Often two grooved blocks lie face to face and neither has a stud. This loose joining piece fills the gap between them.

Datum is the plane where the two faces touch. On one side it lies in a groove that is open for 15 mm. On the other side the groove may run the same way or at right angles, and the builder decides which. All grooves have a 4.1 mm round core centred 2.3 mm from the face and a 3 mm mouth; some have a flat floor at 2.8 mm.

A thumb must be able to slide it home, and it must then stay put. In one place two of them also act as end stops for a drive motor, whose 11 N of thrust they share, pushing sideways on the half that stands out of the groove. It is the most used piece in our car kit: 80,000 a year.

The two sides have different jobs, so they get different shapes. One is a tongue 14.6 mm long, which ends inside its 15 mm groove and cannot turn in it. The other is a square stud, 4.18 mm wide, which enters a groove along or across.

A tongue tight over its whole length would be too hard for a thumb. Mine is 4.06 mm wide, a free fit in 4.1 mm, and swells to 4.18 mm over only 7 mm in the middle. Its ends taper over 0.8 mm to find the groove. I expect a sliding force of 15 to 40 N, to be tested on the first shots.

Both halves are 2.7 mm high to clear flat floors. As a motor stop, the stud's 2.9 mm square neck takes 6 N over 8.4 mm², under 1 MPa of shear. Acetal slides well against the blocks, and the shape needs only a two-plate injection mould.

The model, in CadQuery:

```python
"""Spring cam."""

import math
import cadquery as cq

GRID = 15
HALF = GRID / 2
GROOVE_D = 4.1  # takes the system's 4 mm axles; grooves are parallel, so that studs grip all along
GROOVE_SINK = 2.3
GRIP = 0.08  # interference of studs; groove cores and stud cavities are fitted to 0.03 on the first shots
STUD_D = GROOVE_D + GRIP
STUD_NECK = 2.9
STUD_H = 2.7
STRIP_SHORT = 0.4  # strips end inside their grooves
GRIP_L, RAIL_PLAY = 7, 0.04  # a tongue grips over this length in all, so that a thumb slides it home; the rest of it only guides


def rail(length):
    """A tongue along x on z = 0, with a lead-in at each end and a gripping pad in the middle of each step of the grid."""
    r, end, pads = (GROOVE_D - RAIL_PLAY) / 2, length / 2, round(length / GRID)
    half = GRIP_L / pads / 2
    pad = ((-half - 0.3, r), (-half, STUD_D / 2), (half, STUD_D / 2), (half + 0.3, r))
    swells = [(along + (k - (pads - 1) / 2) * GRID, radius) for k in range(pads) for along, radius in pad]
    neck = cq.Workplane("XY").rect(length, STUD_NECK).extrude(GROOVE_SINK).edges("|Z").chamfer(0.3)
    bead = (
        cq.Workplane("XZ", origin=(0, 0, GROOVE_SINK))
        .polyline([(-end, 0), (-end, r - 0.35), (0.8 - end, r), *swells, (end - 0.8, r), (end, r - 0.35), (end, 0)])
        .close()
        .revolve(360, (0, 0), (1, 0))
    )
    below = cq.Workplane("XY").box(length + GRID, GRID, STUD_H, centered=(True, True, False))
    return neck.union(bead).intersect(below)


def stud():
    """The square stud, which slides into a groove either way."""
    r, neck = STUD_D / 2, STUD_NECK / 2
    rise = STUD_H - GROOVE_SINK
    neck_top = GROOVE_SINK - math.sqrt(r**2 - neck**2)
    top = math.sqrt(r**2 - rise**2) - 0.3
    angle = math.asin(rise / r) - 0.3 / r  # where the chamfer of the top meets the round
    side, shoulder = r * math.cos(angle), GROOVE_SINK + r * math.sin(angle)

    def bar(plane):
        return (
            cq.Workplane(plane)
            .moveTo(-neck, 0)
            .lineTo(neck, 0)
            .lineTo(neck, neck_top)
            .threePointArc((r, GROOVE_SINK), (side, shoulder))
            .lineTo(top, STUD_H)
            .lineTo(-top, STUD_H)
            .lineTo(-side, shoulder)
            .threePointArc((-r, GROOVE_SINK), (-neck, neck_top))
            .close()
            .extrude(HALF, both=True)
        )

    return bar("YZ").intersect(bar("XZ"))


cam = rail(GRID - STRIP_SHORT).rotate((0, 0, 0), (1, 0, 0), 180).union(stud())

result = cam
```
